Design the carrier for a 7 kg, 12 V air compressor, 3,000 a year, whose drive is lowered in from above. Millimetres from mid-plan and ground, x right, y back: a cover leaves 168 x 210 x 126 high and needs M4 threads on top at (0, ±97.5), and on each side at y/z -97.5/34, -97.5/110, 97.5/34, 97.5/100 and 0/16.5. The front (x/z) takes switches 13 x 19 at -11.5/108.5 and 22 x 28 at 17/103.5, an XT60 at 15/33 with M2 screws 21.4 apart, and a valve block at 59/101.5 with a 14 mm plug and M4 screws 23 apart vertically; the floor, 10 up (x/y), takes M4 feet at ±74/±93, M6 motor screws at 19 and 61/-29.5 and 65.5, a 60 mm fan at -48/-52 with holes 50 apart, M4 fuse screws at 23 and 47/-62, a 6 mm drain at 70.5/-80.5 and a 14 mm filter at -48/-9.

The floor carries the weight and the front carries the controls, so one folded piece of 1.2 mm DC01 steel makes floor, front and rear. Turret punching and a press brake need no special tools for it, and black powder coat protects it.

Flanges 11 mm deep stiffen the free edges and give the cover's screws something to hold. A 1.2 mm sheet has too little thread for M4, so each hole has a collar that makes it 2.3 mm long. The width is 167.4 mm, which leaves 0.3 mm a side for bend scatter and paint.

The top flanges would block the drive on its way down. They are cut back to 5 mm, except for a 20 mm tab at each screw. The motor's holes are slots 9 mm long, so the drive can shift to suit the block at the front. A 20 mm hole lets the filter come out from below. Cooling slots are 3.5 mm wide, in the floor under the fan, the front and the rear.

The model, in CadQuery:

```python
"""Chassis."""

import cadquery as cq

CASE_W, CASE_L, TOP, FOOT_H = 170, 210, 127, 10
COVER_T = 1
CHASSIS_T = 1.2
BEND_R = 1
FLANGE = 11
COVER_PLAY = 0.3
CHASSIS_W, CHASSIS_L, CHASSIS_TOP = CASE_W - 2 * (COVER_T + COVER_PLAY), CASE_L - 2, TOP - COVER_T
FRONT = -CHASSIS_L / 2
LIP_L = CHASSIS_L - 2 * FLANGE - 2  # the floor's side flanges
TOP_LIP, TOP_TAB = 5, 20  # the top flanges are cut back beside their screws, to let the drive in
M4_CLEAR, M6_CLEAR, COLLAR_H = 4.5, 6.6, 1.1  # clearance holes, and what a tapped collar adds to the sheet
SCREW_INSET = 6.5
SCREW_Y = CHASSIS_L / 2 - SCREW_INSET
SIDE_SCREWS = [(-SCREW_Y, 34), (-SCREW_Y, 110), (SCREW_Y, 34), (SCREW_Y, 100), (0, FOOT_H + SCREW_INSET)]
SLOT_L = 28
BANK = 9
WALL_SLOT = 3.5
WALL_PITCH = 6.6
FRONT_VENT, FRONT_SLOTS = (-52, 97.5), 5
REAR_VENTS = [(29.5, 84), (62, 84)]
FEET = [(x, y) for x in (-74, 74) for y in (-93, 93)]
FAN_SWITCH, FAN_SWITCH_CUT = (-11.5, 108.5), (13, 19)
PUMP_SWITCH, PUMP_SWITCH_CUT = (17, 103.5), (22, 28)
INLET = (15, 33)
INLET_CUT = (16.2, 8.6)
INLET_ROUND = 4
INLET_SCREWS = 21.4
M2_CLEAR = 2.4
GAUGE_X = 59
GAUGE_Y = -82.5
OUTLET_Z = 101.5
OUTLET_HOLE = 15.5
OUTLET_SCREWS = 23
PUMP_X = -48
STROKE = 28
LP_GAP = 0.4
FRONT_GAP = 0.6
REAR_T = 16
REAR_SPIGOT = 5
FRONT_SPIGOT = 3
DELIVERY_Z = 15.5
PISTON_T = 13
BARREL_L = REAR_SPIGOT + LP_GAP + STROKE + PISTON_T + FRONT_GAP + FRONT_SPIGOT
FRONT_Z = REAR_T + BARREL_L
PUMP_Y = GAUGE_Y + FRONT_Z + DELIVERY_Z
ROLLER_W = 15
CRANK_T = 19.5
SHOULDER_H = 3
END_GAP = 0.5
MOTOR_PILOT_L = 3
CRANK_X = PUMP_X + ROLLER_W / 2 + SHOULDER_H + CRANK_T
GEAR_X = CRANK_X + END_GAP + MOTOR_PILOT_L
MOTOR_X = GEAR_X + 20.5
MOTOR_Y = 18
MOTOR_FOOT = MOTOR_X + 34
MOTOR_BOLTS, MOTOR_SLOT = [(MOTOR_FOOT + x, MOTOR_Y + y) for x in (-21, 21) for y in (-47.5, 47.5)], 9  # the drive shifts to suit the valve block
INTAKE_ACCESS, ACCESS_D = (PUMP_X, PUMP_Y - REAR_T / 2), 20  # the filter and the fitting that holds it come out through the floor
FAN = (PUMP_X, -52)
FAN_HOLES = 50
FAN_SCREWS = [(FAN[0] + x * FAN_HOLES / 2, FAN[1] + y * FAN_HOLES / 2) for x in (-1, 1) for y in (-1, 1)]
GRILLE = [(FAN[0] + x, FAN[1] + n * WALL_PITCH) for n in range(-4, 5) for x in ((-15.5, 15.5) if abs(n) < 3 else (0,))]
FUSE = (35, -62)
FUSE_PITCH = 24
FUSE_SCREWS = [(FUSE[0] + s * FUSE_PITCH / 2, FUSE[1]) for s in (-1, 1)]
VENT_X = 11.5
VENT_Y = 2
DRAIN_HOLE = 8
DRAIN = (GAUGE_X + VENT_X, GAUGE_Y + VENT_Y)


def folded(width, height, t, r, opening, at):
    """The section of a folded box, with a part of it left open."""
    inner = cq.Sketch().rect(width - 2 * t, height - 2 * t).vertices().fillet(r).reset()
    return (
        cq.Sketch()
        .rect(width, height)
        .vertices()
        .fillet(r + t)
        .reset()
        .face(inner, mode="s")
        .push([at])
        .rect(*opening, mode="s")
        .reset()
    )


def slots(at, count, pitch):
    """The centres of a bank of slots."""
    return [(at[0], at[1] + (n - (count - 1) / 2) * pitch) for n in range(count)]


def inlet_outline(width, height):
    """XT60: one end is round."""
    return cq.Sketch().push([INLET]).rect(width, height).reset().vertices("<X").fillet(INLET_ROUND).reset()


def seats(width, top):
    """Where the cover's screws cross the outer faces of a box, and the way out."""
    return [((0, s * SCREW_Y, top), (0, 0, 1)) for s in (-1, 1)] + [
        ((s * width / 2, y, z), (s, 0, 0)) for s in (-1, 1) for y, z in SIDE_SCREWS
    ]


COLLARS = seats(CHASSIS_W, CHASSIS_TOP)
FOOT_SEATS = [((x, y, FOOT_H), (0, 0, -1)) for x, y in FEET]

t, height, corner = CHASSIS_T, CHASSIS_TOP - FOOT_H, BEND_R + CHASSIS_T
middle, gap = FOOT_H + height / 2, CHASSIS_L - 2 * FLANGE

# floor, front, rear and top flanges
p = (
    cq.Workplane("YZ", origin=(corner - CHASSIS_W / 2, 0, middle))
    .placeSketch(folded(CHASSIS_L, height, t, BEND_R, (gap, height), (0, height / 2)))
    .extrude(CHASSIS_W - 2 * corner)
)
# side flanges of front and rear
p = p.union(
    cq.Workplane("XY", origin=(0, 0, FOOT_H + corner))
    .placeSketch(folded(CHASSIS_W, CHASSIS_L, t, BEND_R, (CASE_W, gap), (0, 0)))
    .extrude(height - 2 * corner)
)
# side flanges of the floor
p = p.union(
    cq.Workplane("XZ", origin=(0, LIP_L / 2, middle))
    .placeSketch(folded(CHASSIS_W, height, t, BEND_R, (CASE_W, height), (0, FLANGE)))
    .extrude(LIP_L)
)

# front
p = (
    p.copyWorkplane(cq.Workplane("XZ", origin=(0, FRONT, 0)))
    .placeSketch(inlet_outline(*INLET_CUT))
    .cutBlind(-t)
    .pushPoints(slots(FRONT_VENT, FRONT_SLOTS, WALL_PITCH))
    .slot2D(SLOT_L, WALL_SLOT)
    .cutBlind(-t)
    .pushPoints([FAN_SWITCH])
    .rect(*FAN_SWITCH_CUT)
    .cutBlind(-t)
    .pushPoints([PUMP_SWITCH])
    .rect(*PUMP_SWITCH_CUT)
    .cutBlind(-t)
    .pushPoints([(INLET[0] + s * INLET_SCREWS / 2, INLET[1]) for s in (-1, 1)])
    .circle(M2_CLEAR / 2)
    .cutBlind(-t)
    .pushPoints([(GAUGE_X, OUTLET_Z)])
    .circle(OUTLET_HOLE / 2)
    .cutBlind(-t)
    .pushPoints([(GAUGE_X, OUTLET_Z + s * OUTLET_SCREWS / 2) for s in (-1, 1)])
    .circle(M4_CLEAR / 2)
    .cutBlind(-t)
)

# rear
p = (
    p.copyWorkplane(cq.Workplane("XZ", origin=(0, -FRONT, 0)))
    .pushPoints([point for at in REAR_VENTS for point in slots(at, BANK, WALL_PITCH)])
    .slot2D(SLOT_L, WALL_SLOT)
    .cutBlind(t)
)

# floor
p = (
    p.copyWorkplane(cq.Workplane("XY", origin=(0, 0, FOOT_H)))
    .pushPoints(GRILLE)
    .slot2D(SLOT_L, WALL_SLOT)
    .cutBlind(t)
    .pushPoints(FAN_SCREWS + FUSE_SCREWS)
    .circle(M4_CLEAR / 2)
    .cutBlind(t)
    .pushPoints(MOTOR_BOLTS)
    .slot2D(MOTOR_SLOT, M6_CLEAR, 90)
    .cutBlind(t)
    .pushPoints([DRAIN])
    .circle(DRAIN_HOLE / 2)
    .cutBlind(t)
    .pushPoints([INTAKE_ACCESS])
    .circle(ACCESS_D / 2)
    .cutBlind(t)
)

# top flanges, on both sides of their tabs
p = (
    p.copyWorkplane(cq.Workplane("XY", origin=(0, 0, CHASSIS_TOP)))
    .pushPoints([(s * (CASE_W + TOP_TAB) / 4, 0) for s in (-1, 1)])
    .rect((CASE_W - TOP_TAB) / 2, CHASSIS_L - 2 * TOP_LIP)
    .cutBlind(-t)
)

# tapped collars
for origin, out in COLLARS + FOOT_SEATS:
    plane = cq.Plane(origin=origin, normal=out)
    p = p.union(cq.Workplane(plane).circle(2 + t / 2).extrude(-(t + COLLAR_H)))
    p = p.cut(cq.Workplane(plane).circle(2).extrude(-(t + COLLAR_H)))

result = p
```
